A cover over a servo motor on a robot's elbow has to be sealed to the housing. Positions are (x, z) in mm from the motor's axis.
- Housing: 114 mm square opening with rounded corners. A notch for the motor's leads, x ±19, extends it upward to z 66.
- Cover rim: corners at (±44, −80), (±68, −58), (±68, 54) and (±48, 73), rounded 12. The cover's wall is 4 mm thick, with a wider lug at each screw.
- Four washers, 10 mm across and 1 mm thick, at (±32, −69) and (±32, 64), hold the cover 1 mm off the housing. They must stay in place while the cover is put on.
- Water jets and brief immersion outside, 1,500 a year.

The washers fix the gap at 1 mm, so the seal has to be soft enough for four screws to close it fully. Closed-cell foam of 1.5 mm is squeezed by a third, takes up small errors in both faces and soaks up no water. A cord would need a groove in one of them.

The outside follows the cover's rim and the inside follows the opening, which leaves 11 mm of foam at the sides. Above the lead notch 7 mm remain. Between the screws the cover's wall squeezes only the outer 4 mm of this, and that is the width of the seal.

Each washer sits in a hole that has to grip it, so that nothing falls out during fitting. A hole of 10 mm, the washer's own size, wouldn't: an M5 washer to ISO 7089 may be only 9.64 mm across, and would then lie 0.36 mm loose. The four holes are therefore 9 mm, at least 0.64 mm smaller than any washer, and the foam stretches over it. At the upper washers only 2.5 mm of foam would be left towards the opening. A 17 mm round land about each hole brings that to 4 mm. The added 1.5 mm hangs over the opening, so it keeps the strip from tearing but seals nothing: the squeezed width there, from the washer's edge to the opening, stays 2 mm. A steel-rule die cuts the whole outline in one stroke, lands and notch included.

CAD program (CadQuery, mm):

```python
"""Motor cover gasket."""

import cadquery as cq

GASKET = 1
FOAM = 1.5

WELL_FACE = 112
COVER_WASHER = 10
WASHER_HOLE = COVER_WASHER - 1  # it grips even the smallest M5 washer, of 9.64 mm
WELL_HALF = [(44, -80), (68, -58), (68, 54), (48, 73)]
WELL_OUTLINE = WELL_HALF + [(-x, z) for x, z in reversed(WELL_HALF)]
MOTOR_COVER_SCREWS = [(x, z) for x in (-32, 32) for z in (-69, 64)]


def gasket(outside, inside, gap, points):
    """Closed-cell foam. At each of points a hole under the washer's size grips a washer, on which the cover stops."""
    face = cq.Workplane("XZ", origin=(0, WELL_FACE, 0))
    thickness = FOAM * gap
    # XZ faces -Y, and the foam lies on the +Y side of the well face
    sheet = face.polyline(outside).close().extrude(-thickness).edges("|Y").fillet(12)
    window = face.rect(inside, inside).extrude(-thickness).edges("|Y").fillet(16)
    lands = face.pushPoints(points).circle(8.5).extrude(-thickness)
    holes = face.pushPoints(points).circle(WASHER_HOLE / 2).extrude(-thickness)
    return sheet.cut(window).union(lands).cut(holes)


# for the leads of motor 3
lead_notch = (
    cq.Workplane("XZ", origin=(0, WELL_FACE, 0))
    .center(0, 55)
    .rect(38, 22)
    .extrude(-FOAM * GASKET)
    .edges("|Y")
    .fillet(6.5)
)

result = gasket(WELL_OUTLINE, 114, GASKET, MOTOR_COVER_SCREWS).cut(lead_notch)
```
